We need the platform that carries the motor in a granulator's frame, 300 a year. It joins two side plates whose inner faces are 334 mm apart, and a rear plate. Measure forward from the rear plate's front face and sideways from the middle.

- Motor feet: M10 bolts at 5 left and 135 right, 72.5 and 262.5 forward. The motor must slide 18 forward and 15 back from there to set its belts.
- Motor: 29 kg, shaft 112 above the platform, belts pulling forward with up to 2 kN.
- Hopper rest: two M8 at 147 left, 115.5 and 207.5 forward.
- Sheet cover: two M6 at 90 each side, 318 forward.
- Lifting eyes: two M10 at 154 each side, 16 forward, 100 kg each.
- A swinging cradle comes to rest on the front top edge, 362 forward.

There is no access for nuts under the rest, cover or eyes. Indoor, dusty.

The edges are set by the frame and the cradle, so the free choices are plate, thickness and how the motor slides. A flat S235 plate, 334 × 362 mm, is laser cut with all its openings and welded in; no fold is needed.

Belt pull tips the motor: 2,000 × 112/190 = 1.2 kN on one pair of feet. With a share of the weight, say 1.3 kN lands on the foot near mid-span. A strip 150 mm deep, less the 44 mm slot, sees 1,300 × 334/4 / (106 × 8²/6) = 96 MPa at 8 mm thickness. That is well under the yield of 235 MPa.

Four slots, 11 mm wide with 33 mm between end centres, give the 18 and 15 mm of travel. Their middles lie 1.5 mm forward of the feet because the travel is uneven.

The M8, M6 and M10 holes are threaded in the plate itself, since nuts cannot be reached. Eight millimetres gives each at least 0.8 of its diameter in thread.

The part in build123d (millimetres):

```python
"""Deck, drawn from the middle of its front edge, on the underside.

x runs right as seen from the front, z up, and y back to the rear plate's front face at y = 362.
"""

import math
from build123d import *

SIDES = (-1, 1)
HANGS = (Align.CENTER, Align.CENTER, Align.MAX)


def lifted(places, by):
    return [place * Pos(0, 0, by) for place in places]


def drill(piece_at, places, d, depth, start=0):
    """Holes in the piece that lies at piece_at, from start to depth below each place."""
    with Locations(*[piece_at.inverse() * place for place in lifted(places, -start)]):
        Cylinder(d / 2, depth - start, align=HANGS, mode=Mode.SUBTRACT)


CLEAR = {4: 4.5, 5: 5.5, 6: 6.6, 8: 9, 10: 11}
AXIS_Y, AXIS_Z = AXIS = (160, 557)
FRAME_X, FRAME_T, FRAME_L = 167, 8, 692  # inner face, plate, length
DECK_Y, DECK_Z = 322, 388  # the deck's front edge and top
MOTOR_H = 112
BELT_CENTRES = 361
MOTOR_X, MOTOR_Z = 205, DECK_Z + MOTOR_H  # the shaft's shoulder
MOTOR_Y = round(AXIS_Y + math.sqrt(BELT_CENTRES**2 - (AXIS_Z - MOTOR_Z) ** 2), 1)
FEET_A = 190
FEET_B = 140
FEET_C = 70
SLACKEN, TIGHTEN = 18, 15  # the motor's travel
FEET_X = (MOTOR_X - FEET_C - FEET_B, MOTOR_X - FEET_C)
POST_X = -147
POST_Y = 522.5
POST_FOOT_T = 6
POST_PITCH = 92
DECK_AT = Pos(0, DECK_Y, DECK_Z - FRAME_T)
POST_FOOT_AT = Pos(POST_X, POST_Y, DECK_Z)
DECK_SCREWS = [Pos(s * 154, 668, DECK_Z) for s in SIDES]  # under their washers; they close the threads for lifting eyes
POST_SCREWS = [POST_FOOT_AT * Pos(0, s * POST_PITCH / 2, POST_FOOT_T) for s in SIDES]  # under their washers
WALL_L = 326
COVER_T = 2
COVER_DEEP = 26
COVER_SCREW_X, COVER_SCREW_OUT = 90, 14
COVER_FOOT_SCREWS = [Pos(s * COVER_SCREW_X, WALL_L + COVER_DEEP + COVER_SCREW_OUT, DECK_Z + COVER_T) for s in SIDES]

with BuildPart() as deck:
    with BuildSketch():
        Rectangle(2 * FRAME_X, FRAME_L - FRAME_T - DECK_Y, align=(Align.CENTER, Align.MIN))
        with Locations(*[(x, MOTOR_Y - DECK_Y + s * FEET_A / 2 + (TIGHTEN - SLACKEN) / 2) for x in FEET_X for s in SIDES]):
            SlotCenterToCenter(SLACKEN + TIGHTEN, CLEAR[10], rotation=90, mode=Mode.SUBTRACT)
    extrude(amount=FRAME_T)
    drill(DECK_AT, POST_SCREWS, 8, POST_FOOT_T + FRAME_T)
    drill(DECK_AT, DECK_SCREWS, 10, FRAME_T)
    drill(DECK_AT, COVER_FOOT_SCREWS, 6, COVER_T + FRAME_T)

result = deck.part
```
